Two hidden brackets carry a wall-hung counter with a washbasin on it. This is the left one. Distances are from the wall, and down from the underside of the counter's top.

- The top is 18 mm plywood. Three 4.8 mm screws enter it 32, 130 and 215 out, and an M8 bolt passes up into the basin 60 out. All lie on a line 230 left of the basin's centre.
- The counter's front presses down with 1,050 N at 317 out; the bolt pulls up with 500 N.
- The wall is concrete and takes 10 mm concrete screws, good for 3 kN of pull each.
- Fitters must be able to shift the counter 4 mm up or down and 3 mm sideways.
- Room: 302 out, 167 down. The bowl beside it is, at the top's underside, an ellipse centred 320 out, with half-axes of 223.5 across and 220.5 fore and aft.
- Damp bathroom; 20,000 a year.

The wall sees 1,050 × 0.317 − 500 × 0.060 = 303 Nm. A deep gusset carries that cheaply, so I blank one piece from 5 mm S235, fold on a flange for the top and one for the wall, and zinc plate it.

The gusset is 162 deep at the wall and tapers to 30 at its nose, as the moment falls. Anchors sit 38, 88 and 138 down. Even if the top one takes everything, it is pulled with 303 / 0.124 = 2.4 kN; prying adds to that, so the joint needs a load test.

Upright 20 × 12 slots give 5 mm of levelling each way. Cross slots in the top flange give the sideways shift. The top flange is 45 wide, but its last 50 mm narrows to 29 to clear the bowl. The gap there is 3.2 mm at its least, just enough for the 3 mm sideways shift. Both flanges stop 15 short of the corner, so that the folds don't run into each other.

The model, in FreeCAD:

```python
"""Left bracket. A gusset with one flange under the top and one on the wall.

x = 0 is the gusset's outer face, 257 left of the basin's centre, and x runs towards the basin.
The wall is y = 0 and the top's underside z = 0; out and down are negative.
"""

import math

import FreeCAD as App
import Part
from FreeCAD import Vector

BRACKET_L = 290
BRACKET_H = 162
BRACKET_T = 5
BRACKET_NOSE = 30
TOP_FLANGE, NOSE_FLANGE, NOSE_L, WALL_FLANGE, FLANGE_GAP, HOLE_LINE = 45, 29, 50, 60, 15, 27
SCREWS_Y = (-32, -130, -215)
SCREW_SLOT = (11.5, 5.5)
ANCHORS_Z = (-38, -88, -138)
ANCHOR_SLOT = (20, 12)
BOLT_Y = -60
BOLT_SLOT = (15, 10)

X, Y, Z = Vector(1, 0, 0), Vector(0, 1, 0), Vector(0, 0, 1)


def polygon(points):
    """A flat face with the given corners."""
    return Part.Face(Part.makePolygon(points + points[:1]))


def bracket_flange(origin, out, width):
    """The section of a flange, bent to a radius of one thickness."""
    t, bend = BRACKET_T, 2 * BRACKET_T
    c = math.sqrt(0.5)

    def at(u, v):
        return origin + X * u + out * v

    edges = [
        Part.Arc(at(t, -bend), at(bend - t * c, -bend + t * c), at(bend, -t)),
        Part.LineSegment(at(bend, -t), at(width, -t)),
        Part.LineSegment(at(width, -t), at(width, 0)),
        Part.LineSegment(at(width, 0), at(bend, 0)),
        Part.Arc(at(bend, 0), at(bend - bend * c, -bend + bend * c), at(0, -bend)),
        Part.LineSegment(at(0, -bend), at(t, -bend)),
    ]
    return Part.Face(Part.Wire([e.toShape() for e in edges]))


def slot(centre, size, along, across):
    """A slot's face, its size the overall length and the width."""
    length, width = size
    a, b = centre - along * ((length - width) / 2), centre + along * ((length - width) / 2)
    end, side = along * (width / 2), across * (width / 2)
    edges = [
        Part.LineSegment(a + side, b + side),
        Part.Arc(b + side, b + end, b - side),
        Part.LineSegment(b - side, a - side),
        Part.Arc(a - side, a - end, a + side),
    ]
    return Part.Face(Part.Wire([e.toShape() for e in edges]))


t, bend = BRACKET_T, 2 * BRACKET_T
gusset = polygon([
    Vector(0, -bend, -bend),
    Vector(0, -BRACKET_L, -bend),
    Vector(0, -BRACKET_L, -BRACKET_NOSE),
    Vector(0, -BRACKET_NOSE, -BRACKET_H),
    Vector(0, -bend, -BRACKET_H),
]).extrude(X * t)
top_flange = bracket_flange(Vector(0, -FLANGE_GAP, 0), Z, TOP_FLANGE).extrude(Vector(0, FLANGE_GAP - BRACKET_L, 0))
wall_flange = bracket_flange(Vector(0, 0, -FLANGE_GAP), Y, WALL_FLANGE).extrude(Vector(0, 0, FLANGE_GAP - BRACKET_H))

# room for the bowl, the basin's bolt and the top's screws
nose = polygon([
    Vector(NOSE_FLANGE, -BRACKET_L, 0),
    Vector(TOP_FLANGE, -BRACKET_L, 0),
    Vector(TOP_FLANGE, NOSE_L - BRACKET_L, 0),
]).extrude(Vector(0, 0, -t))
bolt = slot(Vector(HOLE_LINE, BOLT_Y, 0), BOLT_SLOT, X, Y).extrude(Vector(0, 0, -t))
screws = [slot(Vector(HOLE_LINE, y, 0), SCREW_SLOT, X, Y).extrude(Vector(0, 0, -t)) for y in SCREWS_Y]
anchors = [slot(Vector(HOLE_LINE, 0, z), ANCHOR_SLOT, Z, X).extrude(Vector(0, -t, 0)) for z in ANCHORS_Z]

result = gusset.multiFuse([top_flange, wall_flange])
for room in [nose, bolt] + screws + anchors:
    result = result.cut(room)
result = result.removeSplitter()
Part.show(result)
```
